Each of these axles carries two wheel discs of a tracked robot, one at either end. A robot has six, so 720 a year.

From the axle's middle:
- It sits for good in two 4 mm steel cheeks with 22.2 mm holes. On four axles the cheeks' inner faces are at ±12.5 mm, on two at ±19.6 mm.
- Those last two also slide in 22.3 mm high slots of frame plates, at ±24 to ±28 mm.
- Wheel bearings: 15 mm bore, from ±31 to ±46.9 mm.
- One M10 bolt through the whole axle clamps both bearings. A cap or nut at each end of it reaches 3 mm into the bearing's bore.
- Load: 2,030 N in a jolt, possibly all on one wheel.
- Mud and rain.

The axle must never turn or creep in its cheeks, so it is welded to them. That rules out free-cutting steel, which tends to crack in a weld, and leads to S355.

One body diameter of 22 mm serves the cheeks, the sliding slots and, at ±31 mm, the shoulders for the bearings' inner rings. The seats are 14.98 mm, so the bearings slide on. They end at ±43.3 mm, which leaves 0.6 mm before the caps. Without that gap, the bolt would clamp cap against axle and leave the bearing loose.

The 10.5 mm bore clears the bolt. With the full load on one wheel, the hollow seat bends at its shoulder with 2,030 × 7.95 / 250 = 65 MPa. The piece is turned from bar and zinc plated after welding, with the seats masked.

CAD program (CadQuery, mm):

```python
"""Welded axle."""

import cadquery as cq

WHEEL_BEARING = (15, 35, 15.9)  # 3202-2RS: bore, outside, width
AXLE_D, AXLE_SEAT_D, AXLE_BORE, AXLE_SHOULDER = 22, 14.98, 10.5, 31
AXLE_END = AXLE_SHOULDER + WHEEL_BEARING[2]
CAP_SPIGOT = 3  # stiffens the cap under the bolt


def turned(length, diameter, edge=0.5):
    """A turned piece along z, centred on the origin, its outer corners chamfered."""
    return cq.Workplane("XY").cylinder(length, diameter / 2).edges("%CIRCLE").chamfer(edge)


shoulder = AXLE_SHOULDER

end = AXLE_END - CAP_SPIGOT - 0.6
part = (
    turned(2 * shoulder, AXLE_D)
    .union(turned(2 * end, AXLE_SEAT_D))
    .faces(">Z")
    .workplane(origin=(0, 0, 0))
    .hole(AXLE_BORE)
)

result = part
```
